- This part closes the cold end of a displacer, which moves 25 mm up and down once a second in a cryocooler's cold finger.
- It fits a phenolic laminate tube, 88 mm outside and 70 mm inside. Measured up from the tube's end, the bore is free to 64 mm. Gas outlets start there and must stay open.
- The tube has two opposed 4.1 mm radial holes, 30 mm from its end, for pins 4 mm in diameter and 20 mm long.
- Around it is a copper bore of 89 mm. Gas flows down between the two to the cold space, so that gap must stay even.
- At the bottom of the stroke the copper floor is 21.5 mm below the tube's end. The two must never touch; tolerances and shrinkage may use up 0.7 mm.
- Gas left in unswept corners wastes cooling. The stroke sweeps 155 cm³.
- Allow 350 N along the axis.
- Clean, dry helium at about 20 K. We build 300 a year.

Unswept gas decides the shape. The tube's bore below the outlets holds 38.5 cm² × 6.4 cm = 246 cm³, more than the stroke sweeps. A thin lid would leave most of that to be filled and emptied every cycle for nothing, so the cap is a solid plug, 64 mm long, that ends where the outlets begin.

Below the tube it has a rim 20 mm thick. That stops 1.5 mm above the copper floor, or 0.8 mm after tolerances and shrinkage. The rim is 88 mm across, flush with the tube, so the 0.5 mm gas gap carries on to the cold space.

I turn it from phenolic laminate, like the tube, so that the two shrink together and the joint is not strained. The plug is 69.9 mm across, which leaves 0.05 mm all round for cryogenic epoxy.

Two pins back up the glue. They enter the plug by 11.5 mm each, so even alone they would press on it with only 350 / (2 × 4 × 11.5) = 3.8 MPa. Their holes are blind.

The model, in build123d:

```python
"""Cold cap. Heights are measured up from its cold face; the tube's end sits at z = 20."""

from build123d import *

gap_d = 88
glue_play = 0.1
cold_cap_t = 20
cold_plug_d = 70
cold_plug_z = 84
cap_pin_d = 4
cap_pin_l = 20
cold_pin_z = 50
DOWN = (Align.CENTER, Align.CENTER, Align.MAX)
CUT = Mode.SUBTRACT


def step(d, z0, z1, mode=Mode.ADD):
    with Locations((0, 0, (z0 + z1) / 2)):
        Cylinder(d / 2, abs(z1 - z0), mode=mode)


def rim(d, z):
    return [e for e in edges().filter_by(GeomType.CIRCLE) if abs(e.radius - d / 2) < 1e-4 and abs(e.arc_center.Z - z) < 1e-4]


def drilled(d, depth):
    Cylinder(d / 2, depth, align=DOWN, mode=CUT)


def top(z):
    return Locations((0, 0, z))


def cap_pin_holes(d, z):
    with top(z), Locations(Plane.XZ.offset(d / 2), Plane.ZX.offset(d / 2)):
        drilled(cap_pin_d + glue_play, cap_pin_l + 1)


with BuildPart() as p:
    step(gap_d, 0, cold_cap_t)
    step(cold_plug_d - glue_play, cold_cap_t, cold_plug_z)
    chamfer(rim(gap_d, 0) + rim(cold_plug_d - glue_play, cold_plug_z), 1)
    cap_pin_holes(gap_d, cold_pin_z)

result = p.part
```
